Small brushed motors in a household robot drive their gearboxes through a pinion on the shaft. Three motors use the same one, so 180,000 a year.

Datum is the motor's mounting face. The shaft is 2.0 mm, knurled, and ends 8.4 mm out. The mating gear is nylon: module 0.5, 48 teeth, 20 degree pressure angle, profile shift −0.3, face from 4 to 8 mm, with its axis 15 mm from the shaft. The motor's boss ends 2 mm out.

Speed is up to 7,000 rpm. Peak torque, when a drive wheel climbs a door sill, is 14 mN m. The gearbox is closed and greased, and it should run quietly.

The 15 mm centre distance and the 48-tooth gear leave 12 teeth at module 0.5. So few teeth would be undercut at 20 degrees. A profile shift of +0.3 avoids that, just above the 0.298 needed, and balances the mating gear's −0.3.

Acetal runs well against nylon and moulds accurately. At this size and number, an injection mould with a wire-cut tooth ring beats hobbing.

The pinion is 5.2 mm long, from 3.2 to 8.4 mm, so it overlaps the 4 mm gear face at both ends and needs no careful setting. At peak, 14/3 = 4.7 N acts on the teeth, about 8 MPa at the root. Sharp corners at the foot of the teeth would notch them where they bend most, and acetal cracks from such corners. Each corner therefore has a radius of 0.15 mm. The notch that remains raises the stress about 1.4 times, to 11 MPa; acetal yields at about 60 MPa. The mating gear's tips clear the radius: they stay 0.125 mm above the root, where the radius stands out less than 0.01 mm from the tooth's side, and they are 0.37 mm wide in a gap of 0.55 mm.

The bore is 1.96 mm, a 0.04 mm press on the knurled shaft, with a small lead-in at the motor end. About 1.5 mm of plastic remains under the teeth to hold that press. Its grip at peak torque is to be tested.

CAD program (CadQuery, mm):

```python
"""Motor pinion. z = 0 is its end toward the motor, 3.2 mm out from the motor's mounting face."""

import math
import cadquery as cq

STAGE_1 = (0.5, 12, 48)
SHIFT, BACKLASH, PRESSURE_ANGLE = 0.3, 0.08, 20  # backlash in modules, off each gear
TOOTH_ROOT_R = 0.15  # in the corners at the foot of the teeth, against cracks
PINION_Z = (3.2, 8.4)
MOULDED_PRESS = 0.04
WHEEL_MOTOR = (24.4, 30.8, 2, 6.4, 17)  # 370: can, length, shaft, boss, screws apart


def polar(r, angle):
    return r * math.cos(math.radians(angle)), r * math.sin(math.radians(angle))


def teeth(module, count, shift):
    """Involute spur teeth, the first one on +x."""
    pitch, angle = module * count / 2, math.radians(PRESSURE_ANGLE)
    base, tip, root = pitch * math.cos(angle), pitch + module * (1 + shift), pitch - module * (1.25 - shift)
    involute = lambda a: math.tan(a) - a
    half = lambda r: math.degrees((math.pi / 2 + 2 * shift * math.tan(angle) - BACKLASH) / count + involute(angle) - involute(math.acos(min(base / r, 1))))
    middle = 0.6 * base + 0.4 * tip
    outline = cq.Workplane("XY").moveTo(*polar(root, -half(base)))
    for a in (360 * k / count for k in range(count)):
        outline = (
            outline.lineTo(*polar(base, a - half(base)))
            .threePointArc(polar(middle, a - half(middle)), polar(tip, a - half(tip)))
            .threePointArc(polar(tip, a), polar(tip, a + half(tip)))
            .threePointArc(polar(middle, a + half(middle)), polar(base, a + half(base)))
            .lineTo(*polar(root, a + half(base)))
            .threePointArc(polar(root, a + 180 / count), polar(root, a + 360 / count - half(base)))
        )
    return outline.close()


stage = STAGE_1
bore = WHEEL_MOTOR[2] - MOULDED_PRESS
width = PINION_Z[1] - PINION_Z[0]
foot = stage[0] * (stage[1] / 2 - 1.25 + SHIFT)  # how far from the axis the teeth begin

pinion = (
    teeth(stage[0], stage[1], SHIFT)
    .extrude(width)
    .edges("|Z")
    .filter(lambda edge: math.hypot(edge.Center().x, edge.Center().y) < foot + 0.01)
    .fillet(TOOTH_ROOT_R)
)
pinion = pinion.faces(">Z").workplane(origin=(0, 0, width)).hole(bore)
pinion = pinion.edges(cq.selectors.NearestToPointSelector((0, 0, 0))).chamfer(0.2)

result = pinion
```
